- The stiff core of a padded bar that holds flasks on a shaker. It slides along two rails and locks anywhere.
- Datum: the bar's middle.
- Rails: 6 mm round, square to the bar, at ±119 mm along it. They pass through the bar.
- A hand knob with an M4 × 10 mm stud enters each end. Its tip presses the rail to lock the bar, and its hub must not bottom on the bar first. Torque up to 0.5 N m.
- Padding: a foam tube of 9 mm bore, 225 mm long, held only by its stretch.
- Sideways push at mid-length: 20 N.
- Wetted by spills and ethanol wipes, but no bleach.
- 9,000 a year.

A 10 mm aluminium rod stretches the 9 mm foam enough to hold it, and stays light for sliding. With 20 N at mid-length over 238 mm, the bending stress is 1,190 / 98 = 12 MPa. It is turned from 6061-T6 and black anodised against spills.

The cross holes are 6.2 mm, 0.2 mm over the rail. Both are drilled in one fixture, because holes out of parallel would jam on the rails. They leave 1.9 mm of metal on each side. At 0.5 N m the stud pushes with about 625 N, which puts 30 MPa on the 21 mm² left there.

At 255 mm long, each end has 5.4 mm of M4 thread outside the cross hole, nearly eight turns. With the stud's tip on the rail, 4.5 mm of thread still shows under the hub, so the knob always clamps the rail and not the bar's end.

The model, in build123d:

```python
"""Bar core."""

from build123d import *

RAIL_Y = 119
CORE_D = 10
CORE_L = 255
CORE_CHAMFER = 0.5
CROSS_HOLE = 6.2

with BuildPart() as core:
    Cylinder(CORE_D / 2, CORE_L)
    chamfer(core.edges().filter_by(GeomType.CIRCLE), CORE_CHAMFER)
    with Locations(*core.faces().filter_by(Plane.XY)):
        Hole(2, CORE_L / 2 - RAIL_Y)
    with Locations((0, 0, -RAIL_Y), (0, 0, RAIL_Y)):
        Cylinder(CROSS_HOLE / 2, 2 * CORE_D, rotation=(0, 90, 0), mode=Mode.SUBTRACT)

result = core.part
```
